A spray boom on a drone folds forward by hand about a vertical pin. This is the boom's half of that joint, one design for both sides of the aircraft. The origin is on the pin, with x along the boom.

The fixed fork has a slot 9.2 mm wide at its floor, cheeks of 22 mm radius round the pin, and a flat floor 22 mm behind it, with a 22 mm bore in its middle. The pin is 7.98 mm. A 4 mm locking plunger drops in 15 mm behind the pin, on the fork's centre line. Open, the boom points 29° aft of that line; from there it folds 117°. It must stop firmly at both ends, and lock there.

The boom is a 25 mm tube that starts at x = 72 and is bonded in. A 13 mm hose and two thin cables enter it from outside, just behind its end.

The worst load is 25 N down at x = 611. Expect pesticide and wash water. 40,000 a year.

Tongue, stops and tube socket in one piece, at 40,000 a year, is a die casting: A380, with a side core for the bore, reamed and powder coated. The tongue, its holes and the tube's socket are masked, and keep only the conversion coat that goes under the powder: 0.08 mm of powder a side would shut the 8.05 mm pin hole to 7.89 mm, and the socket from 25.1 mm to 24.94 mm.

The tongue is 9 mm thick. Just outside the fork, where it is 33 mm wide, the load gives 25 N × 583 mm = 14.6 N m, or 33 MPa. Its rim has two straight flanks, 22 mm from the pin and 117° apart. One lies flat on the fork's floor when the boom is open, the other when it is folded, so no extra stop is needed. A 4.3 mm hole behind each flank takes the plunger. All holes go right through, so the piece turns over for the other side.

A 31.4 mm barrel holds the tube over 42 mm, with a shoulder at x = 72. Ahead of that, a window 19 mm wide and 36 mm long is open above and below for the hose and cables. The barrel's sides carry the bending past it.

The part in CadQuery (millimetres):

```python
"""Boom knuckle. The tongue's straight flanks are the stops; hose and cable enter by the window."""

import math
import cadquery as cq

BOOM_HEADING = 29
BOOM_START = 72
BOOM_FOLD = 117
TONGUE_R = 22
TONGUE_T = 9
DETENT_R = 15
KNUCKLE_END = 114


def polar(r, degrees):
    return cq.Vector(r * math.cos(math.radians(degrees)), r * math.sin(math.radians(degrees)), 0)


def draft(inset, height):
    return math.degrees(math.atan2(inset, height))


def lathe(profile):
    """Revolves (x, radius) points about the x axis."""
    return cq.Workplane("XY").polyline(profile).close().revolve(360, (0, 0, 0), (1, 0, 0))


STOP_ANGLES = (180 - BOOM_HEADING, 180 - BOOM_HEADING + BOOM_FOLD)  # where the fork's floor lies, seen from the open and from the folded boom
KNUCKLE_BORE = [(44, 0), (44, 10), (BOOM_START, 10.3), (BOOM_START, 12.55), (KNUCKLE_END, 12.95), (KNUCKLE_END + 30, 12.95), (KNUCKLE_END + 30, 0)]

first, last = STOP_ANGLES
flanks = [
    polar(TONGUE_R, first) + polar(20, first - 90),
    polar(TONGUE_R / math.cos(math.radians(BOOM_FOLD / 2)), (first + last) / 2),
    polar(TONGUE_R, last) + polar(20, last + 90),
]
plan = (
    cq.Sketch()
    .polygon([*flanks, (36, -13), (36, 13), flanks[0]])
    .vertices("<Y or >Y")
    .fillet(1)
    .reset()
    .vertices("<X")
    .fillet(TONGUE_R)
    .reset()
)
tongue = (
    cq.Workplane("XY")
    .placeSketch(plan)
    .extrude(TONGUE_T / 2, taper=draft(0.15, TONGUE_T / 2))
    .mirror("XY", union=True)
)

barrel = (
    lathe([(28, 0), (31, 15.7), (KNUCKLE_END, 15.7), (KNUCKLE_END, 0)])
    .faces("%CYLINDER")
    .edges("<X")
    .fillet(3)
    .faces(">X")
    .edges()
    .fillet(1)
)

window = (
    cq.Workplane("XY", origin=((34 + BOOM_START - 2) / 2, 0, 0))
    .placeSketch(cq.Sketch().rect(BOOM_START - 2 - 34, 2 * 9.6).vertices().fillet(4).reset())
    .extrude(17, taper=-draft(0.4, 17))
    .mirror("XY", union=True)
)

knuckle = (
    tongue.union(barrel)
    .cut(lathe(KNUCKLE_BORE))
    .cut(window)
    .copyWorkplane(cq.Workplane("XY", origin=(0, 0, TONGUE_T / 2)))
    .pushPoints([(0, 0)])
    .hole(8.05)
    .pushPoints([polar(DETENT_R, a) for a in STOP_ANGLES])
    .hole(4.3)
)

result = knuckle
```
